A 5.4 kg camera head turns on a hollow shaft, and this part holds the shaft's two bearings in a fixed top plate. Heights are from the plate's upper face, on the pan axis. The plate is 7.94 mm thick with a 54 mm bore and four M5 threads on a 66 mm circle, at 45° to straight ahead. The upper bearing, 30 × 47 × 9 mm, has its top at +36; the lower, 25 × 37 × 7 mm, has its foot at −4, and a wave spring, 2 mm high when fitted, presses down on its outer ring with 60 N. A neck bored 54.1 mm slips over the top and must be centred; below +13 its bore widens to 80 mm. Two 11 mm screw seats lie 38 mm ahead of the axis, at 16 mm to one side and 14 mm to the other, and must stay reachable from above. Shocks of 3 g act on the head, 111 mm up. We need 100 a year.

Aim depends on two bearings sharing one axis, so the barrel is turned from 6061-T6 with both seats bored in one chucking. Their centres are 32 mm apart. At 3 g the head pushes with 159 N, which puts about 560 N on the upper bearing and 400 N on the lower.

The upper seat is 47.01 mm, 9 mm deep. The lower is 37.01 mm and runs on above its bearing for the wave spring and a circlip, whose groove starts at +5. Both outer rings slide, so the spring can take out the play.

One outside diameter, 53.96 mm, serves twice: it centres the barrel in the plate below and the neck above. Between them a flange of 78 × 6.5 mm takes four M5 screws. The shock's 17.6 N m loads each with about 190 N.

The flange is milled flat 31 mm ahead of the axis. The screw seats begin at 32.5 mm, so a key reaches them with the barrel in place.

CAD program (build123d, mm):

```python
"""Pan barrel. The plate's upper face lies at z = 461, on the pan axis; -y is straight ahead."""

import math
from build123d import *

def sin(angle):
    return math.sin(math.radians(angle))


def cos(angle):
    return math.cos(math.radians(angle))


def circle_of(r, count, start=0):
    return [(r * cos(start + 360 * k / count), r * sin(start + 360 * k / count)) for k in range(count)]


CLEAR = {3: 3.4, 4: 4.5, 5: 5.5, 6: 6.6, 8: 9.0}
LEAD_IN = 0.5
SLIP = 0.04
PAN_SEAT_R = (47.01 / 2, 37.01 / 2)
WALL = 3.0
DECK_Z = 464
TOP_Z = DECK_Z - WALL
BARREL_D, BARREL_FLANGE_D, BARREL_FLANGE_T, BARREL_FLAT, BARREL_Z = 54, 78, 6.5, 31, (455, 497)
BARREL_SCREWS, PAN_LOW_BEARING_Z = circle_of(33, 4, 45), 457  # 6805 below, 6906 above
PAN_SPRING = (32, 36.5, 2)  # wave spring on the lower bearing's floating ring: bore, diameter, fitted height
BARREL_CLIP_Z = PAN_LOW_BEARING_Z + 7 + PAN_SPRING[2]
BARREL_GROOVE = (BARREL_CLIP_Z, BARREL_CLIP_Z + 1.6)


def outline(points, r=0):
    """A face through (x, y) or (x, y, corner radius)."""
    face = Face(Wire.make_polygon([p[:2] for p in points]))
    face = face if face.normal_at().Z > 0 else -face
    for p in points:
        if radius := p[2] if len(p) > 2 else r:
            face = face.fillet_2d(radius, [min(face.vertices(), key=lambda v: math.dist((v.X, v.Y), p[:2]))])
    return face


def lathe(points):
    """The half section through (radius, z), for a revolve about Z."""
    return Plane.XZ * outline(points)


def block(x0, x1, y0, y1, z0, z1, mode=Mode.ADD):
    with Locations((x0, y0, z0)):
        Box(x1 - x0, y1 - y0, z1 - z0, align=Align.MIN, mode=mode)


def boss(d, z0, z1, points=((0, 0),), on=Plane.XY, mode=Mode.ADD):
    with Locations(*[on * Pos(x, y, z0) for x, y in points]):
        Cylinder(d / 2, z1 - z0, align=(Align.CENTER, Align.CENTER, Align.MIN), mode=mode)


def holes(on, points, d, depth):
    """Holes from the plane `on` into the piece."""
    boss(d, -depth, 0, points, on, Mode.SUBTRACT)


def up(z):
    return Plane.XY.offset(z)


def barrel_profile():
    c, (low, high), r, flange = LEAD_IN, BARREL_Z, (BARREL_D - SLIP) / 2, TOP_Z + BARREL_FLANGE_T
    (clip, past), (upper, lower) = BARREL_GROOVE, PAN_SEAT_R
    return [(lower + c, low), (r - c, low), (r, low + c), (r, TOP_Z), (BARREL_FLANGE_D / 2, TOP_Z), (BARREL_FLANGE_D / 2, flange - c), (BARREL_FLANGE_D / 2 - c, flange), (r, flange),
            (r, high - c), (r - c, high), (upper + c, high), (upper, high - c), (upper, high - 9), (21, high - 9), (21, clip + 5), (lower + c, clip + 5), (lower, clip + 5 - c), (lower, past),
            (19.5, past), (19.5, clip), (lower, clip), (lower, low + c)]


with BuildPart() as p:
    revolve(lathe(barrel_profile()))
    holes(up(TOP_Z + BARREL_FLANGE_T), BARREL_SCREWS, CLEAR[5], BARREL_FLANGE_T)
    block(-30, 30, -BARREL_FLANGE_D, -BARREL_FLAT, *BARREL_Z, Mode.SUBTRACT)  # frees the two screw seats ahead of the axis

result = p.part
```
